- A camera head tilts between two hollow arms. This part closes either arm; one design must fit both.
- Datum: tilt axis on the arm's outer face, u forward.
- The face is 58 mm wide, ends at u −88.5, and is rounded by 29 mm about the axis in front. M2.5 threads at (−76, ±23.5), (−31, ±24.3) and (13.9, ±19.9). A cord seal lies in the face.
- The arm's room is 37 mm wide, from u −71 to a round end about the axis.
- In one arm, gear hubs at u −24 and −44.8 stand 1.3 mm out of the face and must not wander off their pins. An angle sensor, 6 × 6 × 1.3 mm, is held over the axis, 0.2 mm above the face.
- In the other, an 18 mm spool on the axis and a fence behind it, 32 mm wide and from u −22 forward, stand 1 mm out. Leads from 0.6 mm thick are wound between them and must not slip over either.
- Up to 1 bar from the water; knocks against pipe walls.
- 300 a year.

Hubs, sensor, spool and fence all stand out of the arm, so the cover needs a hollow. A recess 1.5 mm deep in the shape of the arm's room clears all of them. It leaves 0.2 mm over the gear hubs, so the cover itself keeps them on their pins. Over spool and fence it leaves 0.5 mm, too little for a lead to slip through. The sensor is glued into it.

The plate is 3.5 mm thick, with 2 mm over the recess. One bar on the 37 mm width gives about 26 MPa, and the floor bends in by less than 0.05 mm, so it does not press on the hubs.

The outline is symmetrical about u, so the same piece fits both arms turned over. The six M2.5 screws are countersunk and the outer edge is chamfered 1.5 mm, so that it slides off joints and roots. It is milled from 6061, recess and outline first, and hard-anodised.

The model, in CadQuery:

```python
"""Fork cover."""

import math
import cadquery as cq

BOTH = (-1, 1)


def polar(radius, angle):
    return radius * math.cos(math.radians(angle)), radius * math.sin(math.radians(angle))


CLEARANCE = {2: 2.4, 2.5: 2.9, 3: 3.4, 4: 4.5, 5: 5.5, 6: 6.6, 8: 9}  # ISO 273
SINK = 2.24  # ISO 10642 head, in thread diameters
FINE_MODULE = 0.8
PINION = 17
FINE_GEAR = 34
FINE_IDLER = 26
FORK_REAR = -88.5
FORK_R = 29
FORK_COVER_T = 3.5
FORK_RECESS = 1.5
TILT_IDLERS = [-FINE_MODULE * ((FINE_IDLER + FINE_GEAR) / 2 + k * FINE_IDLER) for k in (0, 1)]
TILT_MOTOR_Y = TILT_IDLERS[-1] - FINE_MODULE * (FINE_IDLER + PINION) / 2
FORK_ROOM_R, FORK_ROOM_REAR, FORK_ROOM_CORNER = 18.5, TILT_MOTOR_Y - 9, 7
FORK_COVER_SCREWS = [(u, s * v) for u, v in ((-76, 23.5), (-31, 24.3), polar(24.3, 55)) for s in BOTH]


def fork_plate(rear, radius, thickness):
    """Plate with a square rear end and a round front end about the origin."""
    return (
        cq.Workplane("XY")
        .moveTo(rear, -radius)
        .lineTo(0, -radius)
        .threePointArc((radius, 0), (0, radius))
        .lineTo(rear, radius)
        .close()
        .extrude(thickness)
    )


fork_room = (
    fork_plate(FORK_ROOM_REAR, FORK_ROOM_R, FORK_RECESS)
    .edges("|Z and <X")
    .fillet(FORK_ROOM_CORNER)
)

cover = (
    fork_plate(FORK_REAR, FORK_R, FORK_COVER_T)
    .faces(">Z")
    .edges()
    .chamfer(1.5)
    .cut(fork_room)
    .faces(">Z")
    .workplane(origin=(0, 0, 0))
    .pushPoints(FORK_COVER_SCREWS)
    .cskHole(CLEARANCE[2.5], SINK * 2.5, 90)
)

result = cover
```
